Two of these make the ring that presses the bodies of a double ball nut apart.

- Datum: the nut's axis. The bodies' end faces stand 6.5 apart (nominal) without preload; the ring must be 0.061 thicker, adjusted to suit each pair.
- It goes in from the side, with both bodies already on their transfer tube.
- Rear body: spigot 38.8 across, 6 long, 0.8 radius at its root; its face ends at 48.2 across.
- Over the middle of each half lies a key, 6 wide, from radius 21.7 to 24.7. It must hold the half in place and must not rest on it.
- Housing bore: 50.
- Crash thrust 40 kN, shared by two halves.
- 6,000 halves a year.

Equal thickness matters most, since a step between the halves would tilt the bodies. So a whole ring is turned, notched, hardened and ground on both faces, and only then split. The cut leaves a 0.5 mm gap.

100Cr6 hardens through and grinds well. Each half bears on about 245 mm², so 20 kN gives 82 MPa.

The 39 bore sits on the spigot with 0.1 all round, and 0.8 chamfers clear the spigot's root. Having them at both ends lets the half go in either way round. At 49.6 outside, it stays inside the housing even when shifted by that play.

The notch's floor is at radius 21.6, 0.1 under the key. Its foot is 6.2 wide, which keeps the half from turning; above radius 22.7 it widens to 8.

CAD program (FreeCAD, mm):

```python
"""Spacer half."""

from math import cos, radians, sin, sqrt
import FreeCAD as App
import Part
from FreeCAD import Vector

BALL_D = 3.175
ARCH_R = 1.72  # each flank of the gothic arch
CONTACT = 45  # degrees
BALL_PLAY = 0.01  # to each flank, in the nut and on the screw
ARCH_SHIFT = ARCH_R - BALL_D / 2 - BALL_PLAY
ARCH_IN, ARCH_ACROSS = ARCH_SHIFT * cos(radians(CONTACT)), ARCH_SHIFT * sin(radians(CONTACT))
TAKE_UP = sqrt((2 * ARCH_R - BALL_D) ** 2 - (2 * ARCH_IN) ** 2) - 2 * ARCH_ACROSS  # one body's way until its balls bear
SQUEEZE = 0.003  # what its contacts then give
PRELOAD = round(2 * (TAKE_UP + SQUEEZE), 3)  # the spacer's nominal oversize; each spacer is ground to suit its pair
SPACER_L = 6.5
SPACER_D = 49.6
SPACER_BORE = 39
SPIGOT_R = 0.8
SPLIT, NOTCH_W = 0.5, 8
CRADLE_W, CRADLE_H = 6.2, 1  # the foot of the notch keeps the half from turning
KEY_H, KEY_FLOOR = 3, 21.7
KEY_GAP = 0.1  # under the keys in spacer and flanged body, so that each body centres itself on the screw

length = SPACER_L + PRELOAD
r_out, r_in = SPACER_D / 2, SPACER_BORE / 2

# half ring, with both ends of the bore chamfered
profile = Part.makePolygon([
    Vector(r_in + SPIGOT_R, 0, 0),
    Vector(r_out, 0, 0),
    Vector(r_out, 0, length),
    Vector(r_in + SPIGOT_R, 0, length),
    Vector(r_in, 0, length - SPIGOT_R),
    Vector(r_in, 0, SPIGOT_R),
    Vector(r_in + SPIGOT_R, 0, 0),
])
half = Part.Face(profile).revolve(Vector(0, 0, 0), Vector(0, 0, 1), 180)

cradle = Part.makeBox(CRADLE_W, 2 * KEY_H, length, Vector(-CRADLE_W / 2, KEY_FLOOR - KEY_GAP, 0))
notch = Part.makeBox(NOTCH_W, KEY_H, length, Vector(-NOTCH_W / 2, KEY_FLOOR + CRADLE_H, 0))
split = Part.makeBox(2 * SPACER_D, SPACER_D, length, Vector(-SPACER_D, SPLIT / 2 - SPACER_D, 0))
half = half.cut(cradle).cut(notch).cut(split)

result = half.removeSplitter()
Part.show(result)
```
